Between the rotor hub and each blade grip there's a gap that has to stay open. Please design what keeps it.

Measured from the mast's axis along the 10 mm spindle, the hub's face and the end of its rubber damper (10 mm bore, 18 mm outside, 80 Shore A) lie at 32 mm. The grip's first ball bearing starts at 41 mm. Its inner ring runs from 10 to 12.9 mm in diameter and stays with the spindle; everything outside that turns with the blade's pitch. A 2.7 mm control rod passes through the same gap, 36 mm from the mast's axis. Its centre line is 11 mm from the spindle's axis in mid-control and comes as near as 9.3 mm when the controls are at their ends.

In flight the blade's pull goes into a thrust bearing further out, so this part sees only what a crew does when it pushes a blade inward, say 100 N. It gets wet with spray and wash water. Two per machine, 240 a year.

This is a plain sleeve, turned from stainless 303 bar and parted off; 303 cuts cleanly and stands the wash water.

It is 9 mm long, the distance from damper to bearing. The outside is 12.5 mm, 0.2 mm inside the edge of the inner ring all round, so it can't rub on the part of the bearing that turns with the grip. The same diameter leaves the control rod 11 − 6.25 − 1.35 = 3.4 mm of air in mid-control, and 9.3 − 6.25 − 1.35 = 1.7 mm at its nearest. The bore is 10.1 mm and slides over the spindle.

That makes a 1.2 mm wall. With 0.2 mm taken off each edge, the end face still has 28 mm², so a 100 N push gives 3.5 MPa, which is little for steel. At the hub end it falls on the damper's rubber, whose modulus is about 9 MPa. Taken as a flat punch on rubber, the sleeve sinks in by roughly 100 × 0.75 / (2 × 6.25 × 9) = 0.7 mm and comes back when the push ends. The rod has 41 − 36 − 1.35 = 3.6 mm of air toward the bearing, so it stays clear. A thicker wall would touch the moving ring, and the steel doesn't need it.

The model, in build123d:

```python
"""Grip spacer. Stands between the damper and the grip's first bearing, and leaves room for the control rod.
z runs outward along the spindle; z = 0 is the damper's end, 32 mm from the mast's axis."""

from collections import namedtuple
from build123d import *

Z = Vector(0, 0, 1)
PITCH = {2.5: 0.45, 3: 0.5, 4: 0.7, 5: 0.8, 6: 1.0}  # ISO coarse threads
LEAD_IN = 0.4
BEARINGS = {"6002": (15, 20.4, 32, 9), "6001": (12, 17.1, 28, 8), "6800": (10, 12.9, 19, 5), "6801": (12, 14.9, 21, 5), "685": (5, 6.9, 11, 5),
            "6806": (30, 33.8, 42, 7), "6904": (20, 25.5, 37, 9), "F688": (8, 10.6, 16, 5)}  # bore, inner ring, outside, width
HUB_REACH = 32
Grip = namedtuple("Grip", "start shoulder fork bolt end barrel mouth flat cheek slot bolt_d bearing thrust waist screw backing washer")
MAIN_GRIP = Grip(41, 93.5, 126, 147, 164, 30, 42, 12, 18, 17, 8, "6800", (10, 24, 9), 13.5, 6, (13, 4), (22, 5))  # 7 kN at 1,300 rpm, on a 51100 that bears 15


def at(origin, z=Z, x=None):
    """The place whose origin, z axis and x axis are given."""
    return Location(Plane(Vector(origin), x_dir=x, z_dir=z))


def bore_solid(b):
    r, air = b.d / 2, 3 if b.kind != "seat" else 0.01
    mouth = [(r + LEAD_IN, -air), (r + LEAD_IN, 0), (r, LEAD_IN)] if b.kind == "seat" else [(r, -air)]
    floor = [(r, b.depth), (0, b.depth)]
    if not b.through and b.kind in ("tap", "ream"):  # the drill goes deeper than the tap or reamer
        core, extra = (r - PITCH[b.d] / 2, 2 * PITCH[b.d]) if b.kind == "tap" else (r - 0.05, 1)
        floor = [(r, b.depth), (core, b.depth), (core, b.depth + extra), (0, b.depth + extra)]
    side = Face(Wire.make_polygon([(x, 0, z) for x, z in [(0, -air), *mouth, *floor]]))
    return Solid.revolve(side, 360, Axis.Z).moved(at(b.at, b.along))


def drilled(blank, holes=(), profile=None):
    """The blank with its holes. The piece remembers blank, holes and turned profile for its programs."""
    with BuildPart() as piece:
        add(blank)
        for hole in holes:
            add(bore_solid(hole), mode=Mode.SUBTRACT)
    part = piece.part
    part.blank, part.holes, part.profile = blank, list(holes), profile
    return part


def stepped(start, outside, inside=(), edge=LEAD_IN, sharp=()):
    """Half section (r, z) of a round piece with its edges broken, but for those at the heights in sharp.
    Each step is (diameter, the z at which it ends), or (from, to, z) for a taper."""
    def run(steps):
        points, z = [], start
        for *d, end in steps:
            points += [(d[0] / 2, z), (d[-1] / 2, end)]
            z = end
        return points
    ring = run(outside) + run(inside or [(0, outside[-1][-1])])[::-1]
    ring = [Vector(p) for p, q in zip(ring, ring[1:] + ring[:1]) if p != q]
    section = []
    for before, corner, after in zip(ring[-1:] + ring, ring, ring[1:] + ring[:1]):
        a, b = corner - before, after - corner
        size = round(min(edge, a.length / 4, b.length / 4), 2)
        left = start < corner.Y < outside[-1][-1] if tuple(corner)[:2] in run(inside) else corner.Y in sharp
        square_outer = a.normalized().cross(b.normalized()).Z > 0.99 and corner.X > 0 and size > 0 and not left
        section += [corner - a.normalized() * size, corner + b.normalized() * size] if square_outer else [corner]
    return [(round(p.X, 3), round(p.Y, 3)) for p in section]


def upright(profile):
    """A half section as a face in the XZ plane, to be revolved about Z."""
    return Face(Wire.make_polygon([(r, 0, z) for r, z in profile]))


def turned(start, outside, inside=(), holes=(), edge=LEAD_IN, sharp=()):
    profile = stepped(start, outside, inside, edge, sharp)
    with BuildPart() as piece:
        revolve(upright(profile), Axis.Z)
    return drilled(piece.part, holes, profile)


bore, between, *_ = BEARINGS[MAIN_GRIP.bearing]
long = MAIN_GRIP.start - HUB_REACH

result = turned(0, [(between - 0.4, long)], [(bore + 0.1, long)], edge=0.2)
```
